- One of two runners on which a one-seat hoverbike stands and lands, on flat indoor concrete.
- Datum: x = 0 at the craft's middle cross tube, forward negative; heights from the floor.
- Above it, in the same vertical plane, runs a straight 6061 rail 30 mm wide. Its underside is at 310 mm, and it ends at x = -1560 and x = 825. The runner must join it twice, ahead of x = -900 and behind x = 700.
- Two upright 22 mm round struts stand on the runner at x = -580 and x = 228.
- A 22 mm round foot bar meets it from the side at x = -612, and brings 150 N.
- Load: 2,500 N on each runner, which is half of three times the 170 kg take-off mass.
- Ten a year.

The runner needs a long flat sole and two ends that rise to the rail, so one bent tube does the whole job without joints at the floor. I use 6061-T6, 25 x 2 mm, which welds to the rail.

Two 47° bends on a 180 mm radius, seven times the diameter, suit hard tube. They leave a straight sole from x = -677 to 444, so both struts and the foot bar land on straight tube. The rear leg's cut end finishes 8 mm inside the end of the rail.

Each leg is bent 25 mm too long, then both are trimmed in one line to lie flat under the rail. A 5 mm cross hole in each leg vents it during welding and holds it for trimming.

On a flat floor the load goes straight down the struts. A ridge midway between them would put 505 N m on 770 mm³ and bend the tube, so it suits flat floors only.

The part in build123d (millimetres):

```python
"""Skid. Lies flat in XY, with its legs toward +y, which is up on the craft; y = 0 is the sole's axis, 12.5 above the floor."""

from math import cos, radians, sin, tan
from build123d import *

SIDES = (-1, 1)
TUBE = 30
HALF = TUBE / 2
RAIL_Z = 325
SKID_D = 25
ROUND_WALL = 2
SKID_Z = SKID_D / 2
SKID_FRONT, SKID_REAR, SKID_ANGLE, SKID_BEND = -755, 522, 47, 180
SKID_RISE = RAIL_Z - HALF - SKID_Z
SKID_TRIM = 25  # each leg is bent this much longer, and trimmed to lie flat under the rail
SKID_VENT, SKID_VENT_Y = 5, SKID_RISE - 25  # vents each leg for welding, and holds it while it is trimmed
SKID_LEG = SKID_RISE / sin(radians(SKID_ANGLE)) + SKID_TRIM
SKID_TIP = (SKID_LEG * cos(radians(SKID_ANGLE)), SKID_LEG * sin(radians(SKID_ANGLE)))
SKID_VENTS = [(knee + s * SKID_VENT_Y / tan(radians(SKID_ANGLE)), SKID_VENT_Y) for s, knee in zip(SIDES, (SKID_FRONT, SKID_REAR))]

with BuildPart() as skid:
    with BuildLine() as path:
        FilletPolyline((SKID_FRONT - SKID_TIP[0], SKID_TIP[1]), (SKID_FRONT, 0), (SKID_REAR, 0), (SKID_REAR + SKID_TIP[0], SKID_TIP[1]), radius=SKID_BEND)
    with BuildSketch(Plane.YZ):
        Circle(SKID_D / 2)
        Circle(SKID_D / 2 - ROUND_WALL, mode=Mode.SUBTRACT)
    sweep(path=path.wire(), is_frenet=False)
    split(bisect_by=Plane((0, SKID_RISE, 0), z_dir=(0, 1, 0)), keep=Keep.BOTTOM)
    with Locations(*SKID_VENTS):
        Hole(SKID_VENT / 2)

result = skid.part
```
